Design the swivelling elbow that turns a nutrunner's cable from its connector down into the tool. Heights are above the fixed collar it stands on.

**Neck:** 20.96 in diameter, ending at height 7, with an O-ring at 3.5 and a 16 bore. An M6 screw on its axis clamps the elbow; an 8 mm insulating tube round the screw ends at height 16.

**Stop:** the collar has a dog on a 12.9 radius, straight back: 2.6 wide, 3.2 high, 15° between its end centres. Swing needed: 140° clockwise, 185° anticlockwise from forward.

**Connector:** a 33 mm barrel, square to the neck, screws in by an M28 × 1 spigot 7.5 long. It clamps a contact insert with a 26.8 × 3.2 flange and a 22 body reaching 8 behind the flange.

Four 1.9 and two 2.4 mm leads pass through. The cable may be pulled with 100 N at the barrel's mouth, 45 beyond the elbow. Oil splashes; 300 a year.

The leads have to turn a right angle beside the clamp screw. A 19 mm chamber above the neck gives them room, and an 11 mm passage, wide enough for a protective bush, joins it to the insert's bore. The barrel's axis lies 15.5 above the collar and its seam 41 ahead of the neck.

6061-T6 is milled from a block. All bores are cut from three sides while it is still square and easy to hold; then each half of the outside is sculpted.

The thread leaves 2.5 mm of wall at the seam. The insert's flange seats 10.7 deep, where the barrel clamps it. A 5 mm roof carries the screw's washer, with a small O-ring recess below it.

The stop slot is 2.8 wide and 3.5 deep, with about 1 mm of wall on each side. Only 1.9 mm stands between its two ends, and a full pull puts 667 N there, so this web needs a pull test.

CAD program (FreeCAD, mm):

```python
"""Elbow. z runs up the neck's axis from the height of the barrel's axis, so that the collar's top is at z = -15.5; y runs forward to the barrel."""

import FreeCAD as App
import Part
from FreeCAD import Vector
from math import cos, degrees, radians, sin, sqrt


def polar(r, angle):
    return r * cos(radians(angle)), r * sin(radians(angle))


REAR = Vector(0, 0, 1)
FRONT = Vector(0, 0, -1)
UP = Vector(0, 1, 0)
DOWN = Vector(0, -1, 0)
FINE = 1  # pitch of the large threads
NECK_JOURNAL = 21
ELBOW_Z = 39
NECK_TOP = 46
BARREL_Z = 54.5
DOG_R, DOG_W, DOG_H, DOG_ARC, DOG_PLAY, SWIVEL = 12.9, 2.6, 3.2, 15, 0.1, (-140, 185)  # a dog on the collar stops the elbow 5° past straight back one way, and 40° short of it the other
BARREL_D = 33
BARREL_SEAM = 41
BARREL_THREAD = 28
BARREL_SPIGOT = 7.5
ELBOW_BOTTOM, ELBOW_TOP, ELBOW_RAMP, ELBOW_BLEND = ELBOW_Z - BARREL_Z, 6, ((1, 6), (21, 17)), 3
ELBOW_POST = [(15.4, -24), (15.1, -9), (12.6, 20)]  # radius and height, through which its side arches
ELBOW_ARM = [(BARREL_D / 2, BARREL_SEAM), (15.3, 22), (11, 0)]
MARK_DEPTH, MARK_R = 0.4, 2.5  # the sunk field on the arm's top and the crease in each side have the ball mill's round
ARM_FIELD, ARM_FIELD_ARC, ARM_CREASE = (20.5, 31.5), 84, [(22.5, 75), (26.5, 100), (27.5, 130)]  # places along the arm, and degrees from its top
INSERT_D = 22
INSERT_FLANGE_T = 3.2
INSERT_SEAT = BARREL_SPIGOT + INSERT_FLANGE_T
ELBOW_ROOF = 1
# holes: the point where each is entered, its way, diameter and depth
ELBOW_BELOW = [
    (Vector(0, 0, ELBOW_BOTTOM), REAR, NECK_JOURNAL, NECK_TOP - ELBOW_Z + 0.5),
    (Vector(0, 0, ELBOW_BOTTOM), REAR, 19, ELBOW_ROOF - ELBOW_BOTTOM),
    (Vector(0, 0, ELBOW_ROOF), REAR, 6.4, 12.5),
]
ELBOW_AHEAD = [
    (Vector(0, BARREL_SEAM, 0), DOWN, BARREL_THREAD - FINE, INSERT_SEAT),
    (Vector(0, BARREL_SEAM, 0), DOWN, INSERT_D + 0.2, 23),
]
PASSAGE = (Vector(0, BARREL_SEAM - ELBOW_AHEAD[1][-1], -2), DOWN, 11, 13)
ELBOW_THREAD = (Vector(0, BARREL_SEAM, 0), DOWN, BARREL_THREAD, BARREL_SPIGOT + 1.5)
ELBOW_SEAT = (Vector(0, 0, ELBOW_TOP + 6), FRONT, 11.5, 6)
SCREW_RING_SEAT = (Vector(0, 0, ELBOW_TOP), FRONT, 7.6, 1.4)


def clean(shape):
    """Merges faces that lie on one surface, turned ones too, and their edges."""
    upgrade = Part.ShapeUpgrade.UnifySameDomain(shape, True, True, True)
    upgrade.build()
    return upgrade.shape()


def drill(shape, *holes):
    """Sinks each hole; a thread stands at its major diameter."""
    for mouth, way, d, depth in holes:
        shape = clean(shape.cut(Part.makeCylinder(d / 2, depth, mouth, way)))
    return shape


def dog_track(z, sweep=(0, 0), play=0):
    """The outline of the collar's dog, or of the slot that it needs while the elbow turns through a range."""
    half = (DOG_ARC + sweep[1] - sweep[0]) / 2 - degrees(play / DOG_R)
    middle = 270 - sum(sweep) / 2
    start, end = middle - half, middle + half
    r = DOG_W / 2 + play

    def at(radius, angle):
        return Vector(*polar(radius, angle), z)

    start_tip = at(DOG_R, start) + Vector(*polar(r, start - 90), 0)
    end_tip = at(DOG_R, end) + Vector(*polar(r, end + 90), 0)
    arcs = [
        Part.Arc(at(DOG_R + r, start), at(DOG_R + r, middle), at(DOG_R + r, end)),
        Part.Arc(at(DOG_R + r, end), end_tip, at(DOG_R - r, end)),
        Part.Arc(at(DOG_R - r, end), at(DOG_R - r, middle), at(DOG_R - r, start)),
        Part.Arc(at(DOG_R - r, start), start_tip, at(DOG_R + r, start)),
    ]
    return Part.Face(Part.Wire([arc.toShape() for arc in arcs]))


def arched(points, out, along):
    """Half a barrel: an arc through three (radius, place), closed on the axis."""
    a, b, c = [out * r + along * place for r, place in points]
    arc = Part.Arc(a, b, c).toShape()
    rest = Part.makePolygon([c, along * points[-1][1], along * points[0][1], a])
    return Part.Face(Part.Wire([arc, *rest.Edges]))


def swivel_slot():
    return dog_track(ELBOW_BOTTOM, SWIVEL, DOG_PLAY)


def on_arm(y, angle, lift):
    """A point so far above the arm's skin, at a place along it and an angle from its top."""
    side = Part.Arc(*[Vector(r, place, 0) for r, place in ELBOW_ARM]).toShape().Curve
    z, x = polar(side.Center.x + sqrt(side.Radius ** 2 - (y - side.Center.y) ** 2) + lift, angle)
    return Vector(x, y, z)


def arm_field():
    """The room of the sunk field on the arm's top."""
    floor, top = ([on_arm(y, 0, lift) for y in ARM_FIELD] for lift in (-MARK_DEPTH, 3 * MARK_R))
    section = Part.Face(Part.makePolygon([*floor, *reversed(top), floor[0]]))
    room = section.revolve(Vector(0, 0, 0), UP, ARM_FIELD_ARC)
    room = room.makeFillet(MARK_R, room.Edges)
    room.rotate(Vector(0, 0, 0), UP, -ARM_FIELD_ARC / 2)
    return room


def arm_crease(side):
    """The room of a crease, which runs out at both ends."""
    path = Part.Arc(*[on_arm(y, side * angle, MARK_R + lift) for (y, angle), lift in zip(ARM_CREASE, (0.15, -MARK_DEPTH, 0.15))]).toShape()
    start, end = path.FirstParameter, path.LastParameter
    circle = Part.Circle(path.valueAt(start), path.tangentAt(start), MARK_R).toShape()
    return Part.Face(Part.Wire([circle])).revolve(path.Curve.Center, path.Curve.Axis, degrees(end - start))


def elbow_skin():
    post = arched(ELBOW_POST, DOWN, REAR).revolve(Vector(0, 0, 0), REAR, 360)
    arm = arched(ELBOW_ARM, FRONT, UP).revolve(Vector(0, 0, 0), UP, 360)
    skin = clean(post.fuse(arm))
    skin = skin.makeFillet(ELBOW_BLEND, [e for e in skin.Edges if isinstance(e.Curve, Part.BSplineCurve)])
    high, top = ELBOW_RAMP[1]
    outline = [(-BARREL_D, ELBOW_TOP), *ELBOW_RAMP, (high, 2 * top), (-BARREL_D, 2 * top), (-BARREL_D, ELBOW_TOP)]
    above = Part.Face(Part.makePolygon([Vector(-BARREL_D, y, z) for y, z in outline])).extrude(Vector(2 * BARREL_D, 0, 0))
    below = Part.makeBox(2 * BARREL_D, BARREL_D + high, BARREL_D, Vector(-BARREL_D, -BARREL_D, ELBOW_BOTTOM - BARREL_D))
    skin = clean(skin.cut([above, below]))
    rim = min((e for e in skin.Edges if abs(e.CenterOfMass.z - ELBOW_TOP) < 0.1), key=lambda e: e.CenterOfMass.y)
    skin = skin.makeFillet(ELBOW_BLEND, [rim])
    return clean(skin.cut([arm_field(), arm_crease(-1), arm_crease(1)]))


elbow = drill(elbow_skin(), *ELBOW_BELOW, *ELBOW_AHEAD, PASSAGE, ELBOW_SEAT, SCREW_RING_SEAT, ELBOW_THREAD)
# lead-in of the neck's bore
elbow = elbow.cut(Part.makeCone(NECK_JOURNAL / 2 + 0.3, NECK_JOURNAL / 2, 0.3, Vector(0, 0, ELBOW_BOTTOM)))
elbow = clean(elbow.cut(swivel_slot().extrude(REAR * (DOG_H + 0.3))))

result = elbow
Part.show(result)
```
